Inside a robot's shoulder and elbow, a cable bundle up to 14 mm across runs through a hollow aluminium pivot and twists as the joint swings through 170°. The bush keeps the cables off the metal. The pivot's bore is 30 across and 14 long, with a step 31 across and 1.3 deep at each end, and neither end may be overhung. Plugs are threaded through as well, so the way should stay as open as it can. The bush must go in by hand and stay put without tools or glue. Each arm has two, so 100 are needed a year.

Acetal is slippery, tough and easily turned, and 100 a year doesn't pay for a mould. The wall is 1.5, which leaves a 27 mm way through the 30 mm bore.

A bead at each end, 30.7 across and 1.1 long, snaps into the pivot's steps. Going through the bore it is squeezed by 0.7 / 30.7 = 2.3%, which acetal springs back from. But a closed ring can't be pushed in by hand: at 2800 MPa, drawing its end in by 0.35 takes about 13 N per millimetre of rim, or 1.2 kN all round, so that at a friction of 0.2 it needs some 240 N merely to slide, and several times that at the lead-in. So once turned it is slit along its whole length on one side, 2.5 wide; the ring then closes by π x 0.7 = 2.2 under the fingers and springs open in the steps. The slit's inner edges are rounded by 0.5 for the cables; the thinnest of them, 3 across, can sink 0.9 into the slit, which keeps it 0.6 off the metal. As about 1 N at the slit closes it, only square edges hold it in place. The pivot's bore has a 0.3 chamfer at the step where the bush goes in, which leaves the bead, 0.35 high, a ledge of only 0.35 - 0.3 = 0.05; that chamfer must be left off the pivot, as the bead has its own. Between the beads the bush is 29.96 across, a sliding fit. The length of 14 ends flush with the pivot. Chamfers of 0.8 at both mouths take away the edge where the cables bend, and a 0.5 chamfer on each bead leads it in.

The part in CadQuery (millimetres):

```python
"""Arm bush."""

import cadquery as cq

GAP = 1
LEAD_IN = 0.5
SPIGOT_PLAY = 0.04  # taken off each spigot
LID_T = 6
# the hollow stub and its thin-section ball bearing
ARM_PIVOT = dict(bore=30, width=7, lid=LID_T)  # 6808
BUSH_WALL = 1.5
BEAD = (0.35, 1.1)
SLIT = (2.5, 0.5)  # its width, and the radius of its inner edges; the fingers close the bush by it


def bush_section(bore, width, lid):
    """A liner for the harness to rub on. It snaps into a pivot, with a bead at each end."""
    inside, waist, bead, end = bore / 2 - BUSH_WALL, (bore - SPIGOT_PLAY) / 2, bore / 2 + BEAD[0], GAP + width
    low, high = BEAD[1] - lid, end - BEAD[1]
    return (
        cq.Workplane("XZ")
        .polyline([
            (inside, -lid + 0.8), (inside + 0.8, -lid),
            (bead - LEAD_IN, -lid), (bead, -lid + LEAD_IN),
            (bead, low), (waist, low), (waist, high), (bead, high),
            (bead, end - LEAD_IN), (bead - LEAD_IN, end),
            (inside + 0.8, end), (inside, end - 0.8),
        ])
        .close()
    )


def slit_outline(bore, width, lid):
    """It runs out along x, and widens at the bore, which leaves round edges for the cables."""
    half, edge, inside = SLIT[0] / 2, SLIT[1], bore / 2 - BUSH_WALL
    wide = half + edge + 0.1
    start = (inside ** 2 - wide ** 2) ** 0.5 - 0.01  # just inside the bore
    return (
        cq.Workplane("XY", origin=(0, 0, -lid))
        .moveTo(0, -wide)
        .lineTo(start, -wide)
        .lineTo(start, -half - edge)
        .tangentArcPoint((start + edge, -half), relative=False)
        .lineTo(bore, -half)
        .lineTo(bore, half)
        .lineTo(start + edge, half)
        .tangentArcPoint((start, half + edge), relative=False)
        .lineTo(start, wide)
        .lineTo(0, wide)
        .close()
    )


bush = bush_section(**ARM_PIVOT).revolve(360, (0, 0, 0), (0, 1, 0))
slit = slit_outline(**ARM_PIVOT).extrude(ARM_PIVOT["lid"] + GAP + ARM_PIVOT["width"])

result = bush.cut(slit)
```
